The wheel of a stepless bicycle hub is driven by a ring that takes up to 100 Nm and 26 kN of thrust from eight 6 × 6 mm rollers and passes the torque to the aluminium shell. With the rollers' plane as zero, the mating ring has eight 4.5 degree ramps, 10 degrees long, at 48.2 mm radius; a roller cage 3 mm thick lies on zero, its skirt of 44.8 mm radius reaching to 4 mm; and two 2.5 × 6 mm pins at 47.4 mm radius, 21 degrees from a ramp's deep end, carry the cage's springs. The cover's flat face backs the part at 6.65 mm, and the shell, about 53 mm in bore radius, has 18 slots, at least 8.3 mm wide and reaching 54.9 mm radius, open toward the cover and ending at 2.85 mm; the part runs in oil, and 100,000 are needed yearly.

The cover supports the back, so a flat ring 4.9 mm thick is enough, and plate can be pierced and blanked with the lugs on it. The price is much scrap. I use 16MnCr5, case-hardened to 60 HRC: the ramps need a hard skin for some 2.7 GPa under the rollers, the lugs a tough core. The back is ground and the milled ramps are polished.

Eighteen lugs, 8 mm wide, share the torque: 100/0.053/18 = 105 N each, gentle on aluminium. They reach 54.6 mm radius and are cut back to 3.4 mm of height, so they stop 0.4 mm short of the slots' ends.

The 45 mm radius bore centres the cage's skirt. Eight ramps match the mating ring's. The pin holes, 3.2 mm deep, lie in the land between ramps and leave 1.7 mm of steel behind them.

The part in CadQuery (millimetres):

```python
"""Output cam ring, with its back up. Zero lies 17.25 mm below the rollers' plane. Its lugs are cut back, so that the shell's slots can be shorter."""

from math import atan2, cos, degrees, hypot, radians, sin, tan
import cadquery as cq

LUGS, LUG_W, LUG_R, LUG_ROOT, LUG_H = 18, 8, 54.6, 51.6, 3.4
COVER_Z = -27.9
CORE_Z = -4
RING_R = 51.4
RING_BACK = 15.5
LAND_IN = 45
ROLLERS = 8
ROLLER_D = 6
ROLLER_R = 48.2
ROLLER_Z = 17.25
RAMP, WIND, CLIMB, RAMP_END_R, RAMP_IN, RAMP_OUT = 4.5, 1.5, 10, 5, 42.5, 53
RISE = ROLLER_R * radians(1) * tan(radians(RAMP))  # for each degree that a roller climbs
RAMP_DEPTH = RING_BACK - ROLLER_Z + WIND * RISE + ROLLER_D / 2 / cos(radians(RAMP))
CAM_FACE = 2 * ROLLER_Z - RING_BACK
PEGS = 2
PEG_D = 2.5
PEG_DEPTH = 3.2
PEG_ANGLE = 21
PEG_R = 47.4


def turned(points, count):
    """The same corners, repeated evenly round the axis."""
    angles = [radians(360 / count * k) for k in range(count)]
    return [(x * cos(a) - y * sin(a), x * sin(a) + y * cos(a)) for a in angles for x, y in points]


def ramps():
    """The hollows in which the rollers climb, in the cam face. Their floors are level along each radius."""
    low = RAMP_END_R / cos(radians(RAMP)) - RAMP_DEPTH
    drop = RISE * CLIMB / 2
    slots = []
    for r in (RAMP_IN, RAMP_OUT):
        run = r * tan(radians(CLIMB / 2))
        slots.append(
            cq.Workplane("YZ", origin=(r, 0, low + drop))
            .slot2D(2 * hypot(run, drop) + 2 * RAMP_END_R, 2 * RAMP_END_R, degrees(atan2(-drop, run)))
            .val()
        )
    hollow = cq.Solid.makeLoft(slots, True)
    return (
        cq.Workplane(cq.Plane(origin=(0, 0, CAM_FACE), xDir=(1, 0, 0), normal=(0, 0, -1)))
        .polarArray(0, -CLIMB / 2, 360, ROLLERS)
        .eachpoint(lambda loc: hollow.moved(loc), True)
    )


LUGGED = turned([(LUG_ROOT, -LUG_W / 2), (LUG_R, -LUG_W / 2), (LUG_R, LUG_W / 2), (LUG_ROOT, LUG_W / 2)], LUGS)

lugs = (
    cq.Workplane("XY", origin=(0, 0, CORE_Z - COVER_Z))
    .polyline(LUGGED)
    .close()
    .extrude(-LUG_H)
    .edges("|Z")
    .filter(lambda e: hypot(e.Center().x, e.Center().y) < LUG_R - 1)
    .fillet(0.8)
    .edges("|Z")
    .filter(lambda e: hypot(e.Center().x, e.Center().y) > LUG_R)
    .fillet(1)
)

cam_face = cq.Workplane("XY", origin=(0, 0, CAM_FACE))
height = CORE_Z - COVER_Z - CAM_FACE
peg_holes = cam_face.polarArray(PEG_R, PEG_ANGLE, 360, PEGS).circle(PEG_D / 2).extrude(PEG_DEPTH)

result = (
    lugs
    .union(cam_face.circle(RING_R).extrude(height))
    .cut(cam_face.circle(LAND_IN).extrude(height))
    .cut(ramps())
    .cut(peg_holes)
)
```
